- Sits on the end of a pull rod and compresses two nested springs as the rod is drawn through a can.
- Rod: 50 mm thick, ending in a shoulder (the datum) with an M30 thread behind it. A nut 46 mm across flats holds the plate against the shoulder.
- Springs, ground square: inside diameters 214 and 158 mm, wire 30 and 23 mm. The inner one must rest 6 mm nearer the rod's eye than the outer, and neither may wander.
- Total force 21 to 38 kN, cycling.
- For service, two M16 screws press on the back at a radius of 100 mm and take 21 kN together.
- The plate enters through a 282 mm opening.
- 400 a year, greased, enclosed.

Everything here is round and concentric, so the plate is turned from a sawn slice of C45 bar.

Three steps do the work. A 266 mm disc, 16 mm thick, carries the outer spring and passes the 282 mm opening with 8 mm to spare all round. A 212 mm step centres that spring from inside and carries the inner one 6 mm higher. A 156 mm step centres the inner spring. Each has 2 mm of play in its spring.

The steps also put the thickness where bending is greatest, 28 mm at the hub. Half of 38 kN acts about 58 mm outside the nut's reaction, so a diameter carries 1.1 kN m. With roughly 21 cm³ of section modulus that is near 50 MPa on average.

The bore is 30.5 mm, just clear of the thread. The back is left flat for the service screws.

CAD program (CadQuery, mm):

```python
"""Spring plate. z runs along the rod toward its eye, from the axis of the pin through that eye; the rod's shoulder lies at z = -645, the plate's back at -673."""

import cadquery as cq

ROD_SHOULDER = -645  # from the pin through the rod's eye
SPRING_NEST = 6  # each ground end sits so deep on a step that centres it

start = ROD_SHOULDER - 28
outer_seat = ROD_SHOULDER - 6 - SPRING_NEST
inner_seat = ROD_SHOULDER - 6
bore = 30.5
edge = 1  # lead-in chamfer on every proud corner

# the (radius, z) line of the outside, then back down the bore
profile = [
    (266 / 2 - edge, start),
    (266 / 2, start + edge),
    (266 / 2, outer_seat - edge),
    (266 / 2 - edge, outer_seat),
    (212 / 2, outer_seat),
    (212 / 2, inner_seat - edge),
    (212 / 2 - edge, inner_seat),
    (156 / 2, inner_seat),
    (156 / 2, ROD_SHOULDER - edge),
    (156 / 2 - edge, ROD_SHOULDER),
    (bore / 2 + edge, ROD_SHOULDER),
    (bore / 2, ROD_SHOULDER - edge),
    (bore / 2, start + edge),
    (bore / 2 + edge, start),
]

result = cq.Workplane("XZ").polyline(profile).close().revolve(360, (0, 0), (0, 1))
```
